You have the back half of the toy robot's fist, with its half of the wrist. It should show four fingers. Datum: wrist axis; y 0 at the elbow, the hand toward -y; z 0 at the seam, this half toward +z.

The palm half meets it at the seam with an outline 30.6 mm wide, from y -66.5 to -96.5, with 1.8 mm corners. Its 5.2 mm screw boss at (0, -73.4) stands 1 mm past the seam, for a 2.6 mm screw from your side.

The wrist turns by hand in the forearm, which closes round it in two halves. The forearm ends at y -54.5 with a 1.5 mm wall, and has a rib from y -48.8 to -46.2; both have a 12.6 mm bore. An O-ring, 10 mm bore and 1.5 mm cord, sits at y -47.5 and must be squeezed by a fifth to hold the setting.

The hand carries 20 g and must not pull out. Both fists use this half: 100,000 a year.

Splitting the fist along the wrist's axis lets both halves be moulded hollow, with 1.5 mm walls in the hand, and each brings half of the wrist with it. The wrist is thicker, 2.65 mm in the journal and up to 3 mm in the collar, so it cools last and may show slight sinks. The material is ABS.

The wrist is a 12.3 mm journal in the 12.6 mm bores. A 14.7 mm flange sits between the forearm's end wall and its rib, so the hand can't pull out once the forearm is closed. The O-ring's groove has a 5.1 mm radius: to the bore's 6.3 mm that leaves 1.2 mm for a 1.5 mm cord, the fifth asked for. Outside the forearm the journal widens in steps to a collar that meets the hand.

The hand is 15 mm deep on this side. Three V-grooves, 0.7 mm deep, run 17 mm back from the knuckles and make four fingers; notches continue them over the end.

The screw sits in a sunk well. Its floor has a 5.5 mm recess for the palm's boss, which lines up the halves.

The part in FreeCAD (millimetres):

```python
"""Fist back."""

import math

import FreeCAD as App
import Part
from FreeCAD import Vector


def both(half):
    """An outline from its +x half."""
    return [*half, *((-x, y, r) for x, y, r in reversed(half) if x)]


def oblong(x0, x1, y0, y1, r=0):
    return [(x0, y0, r), (x1, y0, r), (x1, y1, r), (x0, y1, r)]


def shifted(outline, dx, dy):
    return [(x + dx, y + dy, r) for x, y, r in outline]


WALL = 1.5
BOSS = 5.2
CLEAR = 2.9
WELL = 5.6
WELL_WALL = 1.3
SPIGOT = 1
FOREARM = 54.5
WRIST_D, WRIST_RING = 12.3, -47.5
WRIST_RING_BORE = 10
FIST_ROOT, KNUCKLES, FIST_HALF, FIST_SIDE, FINGER = -66.5, -96.5, 15.3, 15, 7.2  # two hollow halves with a seam between them
FIST_SCREW = (0, -73.4)


def average(values):
    values = list(values)
    return sum(values) / len(values)


def inward(outline):
    """The inward normals of the edges before and after each corner."""
    normals = [Vector(a[1] - b[1], b[0] - a[0], 0).normalize() for a, b in zip(outline, outline[1:] + outline[:1])]
    return list(zip(normals[-1:] + normals[:-1], normals))


def inset(outline, by):
    """The outline drawn in by one distance, or by a pair of them at each corner."""
    out = []
    for k, ((x, y, r), (m, n)) in enumerate(zip(outline, inward(outline))):
        a, b = by[k] if isinstance(by, list) else (by, by)
        sine, cosine = m.cross(n).z, m.dot(n)
        move = (m + n) * ((a + b) / 2 / (1 + cosine)) + (m - n) * ((a - b) / 2 / max(1 - cosine, 0.4))
        out.append((x + move.x, y + move.y, r and max(r - min(a, b) * sine / (1 + cosine), min(r, 0.3))))
    return out


def spans(points, radii, lengths):
    """Straights (two points) and curves (three) along a polygon; it is closed if it has as many lengths as points. The last rounding may run into a point of radius None."""
    count, cuts, out = len(points), [], []
    for k, length in enumerate(lengths):
        p, q, r, s = points[k], points[(k + 1) % count], radii[k], radii[(k + 1) % count]
        a, b = (1, 0) if s is None else (min(r / length, 0.45), min(s / length, 0.45))
        cuts.append((p + (q - p) * a, q + (p - q) * b, s is not None))
    for k, (start, end, straight) in enumerate(cuts):
        if radii[k]:
            out.append([cuts[k - 1][1], points[k], start])
        if straight:
            out.append([start, end])
    return out


def ring(z, outline):
    points = [Vector(x, y, z) for x, y, _ in outline]
    return spans(points, [r for *_, r in outline], [(q - p).Length for p, q in zip(points, points[1:] + points[:1])])


def rim(curves):
    edges = []
    for c in curves:
        if len(c) > 2:
            curve = Part.BezierCurve()
            curve.setPoles(c)
        else:
            curve = Part.LineSegment(*c)
        edges.append(curve.toShape())
    return Part.Wire(edges)


def slopes(a, b):
    """How far each edge leans in from station a to station b, at each corner, in radians."""
    return [[math.atan2(n.dot(Vector(q[0] - p[0], q[1] - p[1], 0)), abs(b[0] - a[0])) for n in pair] for p, q, pair in zip(a[1], b[1], inward(a[1]))]


def hollowed(stations, wall):
    """The stations of the surface that lies one wall inside. It runs past the first station, which is the open side."""
    out = []
    leans = [slopes(a, b) for a, b in zip(stations, stations[1:])]
    for k, (z, outline, r) in enumerate(stations):
        before, after = leans[max(k - 1, 0)], leans[min(k, len(leans) - 1)]
        mean = [[((a + b) / 2, (b - a) / 2) for a, b in zip(p, q)] for p, q in zip(before, after)]
        if k == 0:
            rise = -wall / 2
        elif k == len(leans):
            rise = -wall
        else:
            rise = -wall * average(math.sin(a) / math.cos(d) for p in mean for a, d in p)
        by = [tuple((wall / math.cos(d) + rise * math.sin(a)) / math.cos(a) for a, d in p) for p in mean]
        out.append((z + rise, inset(outline, by), r and max(r - wall * 0.6, min(r, 0.4))))
    return out


def patch(net):
    if len(net) == len(net[0]) == 2:
        (a, b), (d, c) = net
        if abs((b - a).cross(d - a).normalize().dot(c - a)) < 1e-8:
            return Part.Face(Part.makePolygon([a, b, c, d, a]))
    surface = Part.BezierSurface()
    surface.increase(len(net) - 1, len(net[0]) - 1)
    for i, row in enumerate(net, 1):
        for j, pole in enumerate(row, 1):
            surface.setPole(i, j, pole)
    return surface.toShape()


def body(stations, wall=0):
    """A solid lofted through stations, from its parting outward; with wall, the room inside."""
    stations = hollowed(stations, wall) if wall else stations
    z, outline, edge = stations[-1]
    levels = [(z, outline) for z, outline, _ in stations]
    radii = [0, *(r for *_, r in stations[1:])]
    if edge:
        levels.append((z, inset(outline, edge)))
        radii.append(None)
    rings = [ring(*level) for level in levels]
    steps = [average((q[0] - p[0]).Length for p, q in zip(a, b)) for a, b in zip(rings, rings[1:])]
    faces = [Part.Face(rim(rings[0])), Part.Face(rim(rings[-1]))]
    for curves in zip(*rings):
        faces += [patch(net) for net in zip(*(spans(column, radii, steps) for column in zip(*curves)))]
    skin = Part.makeCompound(faces)
    skin.sewShape()
    return Part.Solid(skin.Shells[0])


def slab(outline, tip, root, draft):
    """A drafted prism: the outline at z = tip, wider toward z = root."""
    return body([(root, inset(outline, -abs(root - tip) * math.tan(math.radians(draft))), 0), (tip, outline, 0)])


def post(at, d, tip, root, draft):
    """A round boss or hole at (x, y): d across at z = tip, wider toward z = root."""
    height = root - tip
    return Part.makeCone(d / 2, d / 2 + height * math.tan(math.radians(draft)), height, Vector(*at, tip))


def pin(at, d, z0, z1):
    return Part.makeCylinder(d / 2, z1 - z0, Vector(*at, z0))


def turned(profile):
    """A solid of revolution about y from its (radius, y) corners."""
    points = [Vector(0, y, -r) for r, y in profile]
    return Part.Face(Part.makePolygon(points + points[:1])).revolve(Vector(0, 0, 0), Vector(0, 1, 0), 360)


def well(at, seat, mouth, skin=0):
    """The sunk way to a screw's head; with skin (0 to 1), so far into the wall round it."""
    return post(at, WELL + 2 * WELL_WALL * skin, seat - (WALL + SPIGOT) * skin, mouth, 0.6)


def well_holes(at, meet):
    """The screw's hole through the floor of a well, and the register for the other half's boss."""
    return [pin(at, CLEAR, meet - 1, meet + WALL + 0.1), pin(at, BOSS + 0.3, meet - SPIGOT - 0.1, meet)]


FIST_RIM = oblong(-FIST_HALF, FIST_HALF, KNUCKLES, FIST_ROOT, 1.8)
FIST_BACK = [(0, FIST_RIM, 0), (7, inset(FIST_RIM, 0.15), 3), (FIST_SIDE, oblong(0.5 - FIST_HALF, FIST_HALF - 0.5, KNUCKLES + 0.6, FIST_ROOT - 6, 1.8), 2)]


def wrist(skin):
    """The stepped collar, and the journal with its flange and O-ring groove that turns in the forearm."""
    r, end, seat = WRIST_D / 2, -FOREARM - 0.15, WRIST_RING_BORE / 2 + 0.1
    if skin:
        bore = seat - 1.6 * skin
        return turned([(0, FIST_ROOT - 3), (9.8 - 1.8 * skin, FIST_ROOT - 3), (8.3 - 1.8 * skin, end - 0.3 - 2 * skin),
                       (bore, end - 2 * skin), (bore, WRIST_RING + 2.5 + skin), (0, WRIST_RING + 3.1 + skin)])
    flange = WALL + 0.4 - FOREARM
    return turned([(0, FIST_ROOT - 3.5), (10, FIST_ROOT - 3.5), (10, end - 6.8), (9.2, end - 6), (8.5, end - 5.9), (8.5, end - 0.6), (8, end - 0.05),
                   (r, end), (r, flange), (r + 1.2, flange + 0.05), (r + 1.2, flange + 1.7), (r, flange + 1.75),
                   (r, WRIST_RING - 1), (seat, WRIST_RING - 0.95), (seat, WRIST_RING + 0.95), (r, WRIST_RING + 1), (r, WRIST_RING + 2.4), (0, WRIST_RING + 2.5)])


def fist_form(skin=0):
    wall = WALL * skin
    half = Part.makeBox(40, 100, 20 + wall / 2, Vector(-20, -100, -wall / 2))
    form = body(FIST_BACK, wall).fuse(wrist(skin).common(half)).removeSplitter()
    return form.cut(well(FIST_SCREW, SPIGOT + WALL, 17, skin))


def finger_grooves():
    """Three notches between the fingers, whose edges are rounded off into them, and a shallow nick in each outer finger."""
    notch = lambda x, depth: shifted(both([(3.2 * depth, -0.5 * depth, 0), (0.8 * depth, 0.3 * depth, 0), (0, depth, 0)]), x, KNUCKLES)
    return [slab(notch(x, depth), -1, FIST_SIDE + 1, 1) for x, depth in ((0, 0.75), (FINGER, 0.75), (-FINGER, 0.75), (FINGER + 5.2, 0.25), (-FINGER - 5.2, 0.25))]


part = fist_form()
part = part.cut([fist_form(1), *finger_grooves(), *well_holes(FIST_SCREW, SPIGOT)]).removeSplitter()

d, y, z = math.sqrt(2), KNUCKLES - 1, FIST_SIDE + 0.7
for x in (0, FINGER, -FINGER):
    diamond = Part.makePolygon([Vector(x - d, y, z), Vector(x, y, z - d), Vector(x + d, y, z), Vector(x, y, z + d), Vector(x - d, y, z)])
    part = part.cut(Part.Face(diamond).extrude(Vector(0, 18, 0)))

result = part.removeSplitter()
Part.show(result)
```
